This part joins a toy robot's arm to its torso and lets a child swing the arm round and round. We need 400,000 a year, two per robot; one design should serve both sides.

Measure along the swing axis from the torso's outer face, outward positive. The torso is ABS, in two halves that close round the part. It offers a 7.25 mm bore from -3.9 to -1.9, and from there outward a 9.2 mm counterbore for a rubber ring of 7 mm bore and 1.5 mm cord. Inside the torso there is free space.

The shoulder armour, also ABS and also in two closing halves, has a wall from 0.4 to 1.9 with a hexagonal hole, 7.1 mm across its corners. It must turn with your part. The upper arm hangs in the armour from a hinge 13 mm out, and leaves room behind the wall only as far as about 4.0.

The ring's friction is about 50 mN·m. A child may pull the arm with 50 N. No lubrication after assembly.

Both neighbours are ABS, so I choose acetal, which slides on it without grease. Both close round the part in halves, so it can be one moulding with a flange at each end and no screw.

Inside the torso a 12 mm flange, 1.5 mm thick, overlaps the bore by 2.4 mm. It has 0.2 mm of end play. The 7 mm journal runs in the 7.25 mm bore and squeezes the ring to 1.1 mm in the counterbore; that friction holds the arm's pose.

In the armour's wall the journal becomes a hexagon, 6.96 mm across corners, which carries the torque. An 8.4 mm head behind the wall keeps the armour on.

A blind bore of about 3.3 mm from the torso's end evens out the wall at some 1.8 mm, so the journal doesn't sink out of round. About 23 mm² remain at the hexagon, the weakest section, so a 50 N pull straight out gives 2.2 MPa. A pull down the hanging arm is harder on it: it acts 12.7 mm beyond the hexagon's root, and 50 N × 12.7 mm / 24.5 mm³ gives 26 MPa in bending. Acetal yields at about 65 MPa, so it holds. The mould opens across the axis, with one side core for the bore.

CAD program (OpenSCAD, mm):

```openscad
// Shoulder stub. Turns all round in the torso's socket and is keyed in the armour; along +x

$fn = 96;

WALL = 1.5;
PIVOT = 7;
STUB_SEAT = -3.9;
STUB_FLANGE = 12;
STUB_HEAD = 8.4;
STUB_END = 3.4;
STUB_HEX = PIVOT / 2;

inner = STUB_SEAT - 0.2;
lead = 0.4;
eps = 0.01;

module stub_bore(length = 5) {
    end = STUB_SEAT - length;
    depth = 2.1 - end;
    translate([0, 0, end])
        cylinder(h = depth, r1 = 3.2 / 2 + depth * tan(1), r2 = 3.2 / 2);
}

module stub_head() {
    translate([0, 0, 2.2])
        cylinder(h = STUB_END - lead - 2.2, d = STUB_HEAD);
    // a chamfer at its start
    translate([0, 0, STUB_END - lead])
        cylinder(h = lead, d1 = STUB_HEAD, d2 = STUB_HEAD - 2 * lead);
}

module stub() {
    difference() {
        union() {
            translate([0, 0, inner - WALL])
                cylinder(h = WALL, d = STUB_FLANGE);
            translate([0, 0, inner - eps])
                cylinder(h = 0.3 - inner + eps, d = PIVOT);
            translate([0, 0, 0.3 - eps])
                cylinder(h = 2.2 - 0.3 + 2 * eps, r = STUB_HEX - 0.02, $fn = 6);
            stub_head();
        }
        stub_bore();
    }
}

rotate([90, 0, 90])
    stub();
```
